- Covers the machined front end of a painting robot's forearm, round the seal of the first wrist joint, and carries the fixed half of that joint's zero mark.
- Datum: the joint's axis, z = 0 at the shoulder it rests against. Angles run from the forearm's underside, anticlockwise seen from the front.
- It sits on an aluminium spigot, Ø195.8, from z = 0 to 26.
- The wrist body ahead turns without limit for this part. It starts at z = 27, is Ø208, and has a drilled dot 3 mm across at 270°.
- A fitter must be able to line up the two dots by eye.
- No working load, only knocks and wiping with thinner.
- 300 a year.

With no load to carry, this is a plain ring, and aluminium on an aluminium spigot keeps its fit as the booth warms. I turn it from 6061 in two chuckings.

It is 26 mm long, exactly the spigot, so it ends flush and stays 1 mm clear of the turning body. The 196 mm bore leaves 0.2 mm on the diameter for retaining compound. Screws would need heads or holes where paint collects.

The outside is Ø214, so it stands 3 mm proud of the body ahead and takes a knock before that body's edge does. All edges have a 1 mm chamfer. The zero mark is a 3 mm drilled dot at 270°, 5 mm behind the front edge and the same size as its partner. White paint makes it easy to find.

Ring and spigot are both round, so neither sets the dot's angle. One turn of the joint's motor is only 5.8° here, and a dot more than 2.9° out gives a false zero. So the ring is glued in a gauge, which stands on the two dowel holes in the back of the spigot's casting and has a pin that enters the dot. It holds the dot at 270° within 1°, 1.9 mm at the rim, until the compound grips.

The ring also needs a sure earth. Paint and compound can insulate it, and across a 0.1 mm gap it then stores at least 1.4 nF: 0.7 mJ at 1 kV, where solvent vapour needs about 0.2 mJ to ignite. So I keep its back face and bore free of paint, and bed the back face on the bare shoulder in silver-filled epoxy. Retaining compound goes only into the front half of the bore, so that none is pushed onto the shoulder. I ask the casting's designer to keep that shoulder free of paint, out to Ø206. Ring to forearm must measure under 1 MΩ before the robot enters a booth.

The part in OpenSCAD (millimetres):

```openscad
// Wrist band. Z runs forward along the joint's axis; the shoulder that the band rests against is at z = -138 here, not 0.

$fn = 360;

BAND_BACK = -138;
ROLL_BACK = -111;
BAND_BORE = 196;
BAND_OUTSIDE = 214;
MARK_D = 3;
MARK_DEEP = 2.5;

function point_of(d, angle = 140) = d / 2 / tan(angle / 2);

// A place on a round face about Z, looking outward.
module radial(angle, r, z) {
    rotate([0, 0, angle]) translate([r, 0, z]) rotate([0, 90, 0]) children();
}

module zero_mark() {
    rotate_extrude($fn = 48)
        polygon([
            [0, 0],
            [MARK_D / 2, 0],
            [MARK_D / 2, -MARK_DEEP],
            [0, -MARK_DEEP - point_of(MARK_D, 118)]
        ]);
}

module plain_ring(hole, outside, z0, z1, edge = 0.3) {
    r0 = hole / 2;
    r1 = outside / 2;
    rotate_extrude()
        polygon([
            [r0 + edge, z0], [r1 - edge, z0],
            [r1, z0 + edge], [r1, z1 - edge],
            [r1 - edge, z1], [r0 + edge, z1],
            [r0, z1 - edge], [r0, z0 + edge]
        ]);
}

difference() {
    // Back face and bore stay free of paint: the back is bedded in silver-filled epoxy, which earths the band
    plain_ring(BAND_BORE, BAND_OUTSIDE, BAND_BACK, ROLL_BACK - 1, 1);
    // a gauge's pin holds the band by this dot while it is glued
    radial(270, 108, ROLL_BACK - 6) zero_mark();
}
```
